- Carries one of three mounting points of a track unit on the side of a small tracked robot's hull.
- Datum: outer face of the hull side, a 3 mm mild steel sheet with a 16.3 mm hole on the boss's axis.
- The track unit's flat inner plate bears 40.5 mm out from the datum. It has a 14.2 mm hole on the same axis.
- A 112 mm wheel of the track unit comes within 13.8 mm of that axis when the track is slackened, between 14 and 38 mm out from the datum.
- An M10 x 65 bolt comes from outside through a 2 mm washer and the 43 mm thick unit.
- Load: 1,200 N across the axis, acting 62 mm from the datum. That is a third of the full robot's weight, times three for shocks.
- Mud and hose-down outside; no water may reach the hull's inside through this point.
- 300 a year.

The load bends the part and tries to tear it off a thin sheet, and the bolt hole mustn't leak.

I turn it from S235 bar, which welds to the hull. A 16 mm spigot, 3 mm long, finds the sheet's hole. The foot is 70 mm across: the moment of 74 N m puts about 19 N/mm on a weld round it, against 164 N/mm round a plain 24 mm post. But the moment also bends the sheet at the foot's edge, by up to 6 × 74,400 / (2π × 35 × 3²) = 226 MPa, and S235 yields at 235 MPa. That sets the foot's size: one of 50 mm would do for the weld, at 38 N/mm, but would bend the sheet to 316 MPa. From the 3 mm thick rim a cone runs up to the 24 mm neck at 11 mm. There the stress is 1,200 × 51 / 1,316 = 47 MPa. The neck clears the wheel by 1.8 mm, and the cone ends 3 mm short of it.

The far end is faced at 40.5 mm. The bolt reaches 65 - 2 - 43 = 20 mm into a thread 25 mm deep. The hole is blind, with 11 mm of solid steel left above the hull's face, so it can't leak. The thread is masked when the hull is coated.

The part in FreeCAD (millimetres):

```python
"""Boss for a track unit. z = 0 on the hull side's outer face; the track unit's inner plate bears on the far end."""

import FreeCAD as App
import Part
from FreeCAD import Vector

PITCH = {3: 0.5, 4: 0.7, 5: 0.8, 6: 1, 8: 1.25, 10: 1.5, 12: 1.75}
LEAD_IN = 0.5
HULL_HALF = 160
SIDE_T = 3
BOSS_D, BOSS_NECK, BOSS_SPIGOT, BOSS_THREAD = 70, 24, 16, 25  # the foot is wide enough that the sheet doesn't yield at its edge
TRACK_Y = 222
BEAM_IN, BEAM_T = 16.5, 5
BEAM_OUT = BEAM_IN + BEAM_T


def half(*points):
    """Half of a turned piece's section, as (radius, z)."""
    corners = [Vector(r, 0, z) for r, z in points]
    return Part.Face(Part.makePolygon(corners + corners[:1]))


def drill(shape, spot, d, depth):
    """A hole down from the spot, so deep."""
    return shape.cut(Part.makeCylinder(d / 2, depth, spot, Vector(0, 0, -1)))


def tap(shape, spot, d, depth):
    """Blind tapped hole; the core hole runs three pitches deeper."""
    shape = drill(shape, spot, d, depth)
    return drill(shape, spot, d - PITCH[d], depth + 3 * PITCH[d])


length, spigot = TRACK_Y - BEAM_OUT - HULL_HALF, BOSS_SPIGOT / 2
section = half((0, -SIDE_T), (spigot - LEAD_IN, -SIDE_T), (spigot, LEAD_IN - SIDE_T), (spigot, 0), (BOSS_D / 2, 0), (BOSS_D / 2, 3), (BOSS_NECK / 2, 11),
               (BOSS_NECK / 2, length - LEAD_IN), (BOSS_NECK / 2 - LEAD_IN, length), (0, length))
boss = section.revolve(Vector(0, 0, 0), Vector(0, 0, 1), 360)
boss = tap(boss, Vector(0, 0, length), 10, BOSS_THREAD)

result = boss
Part.show(result)
```
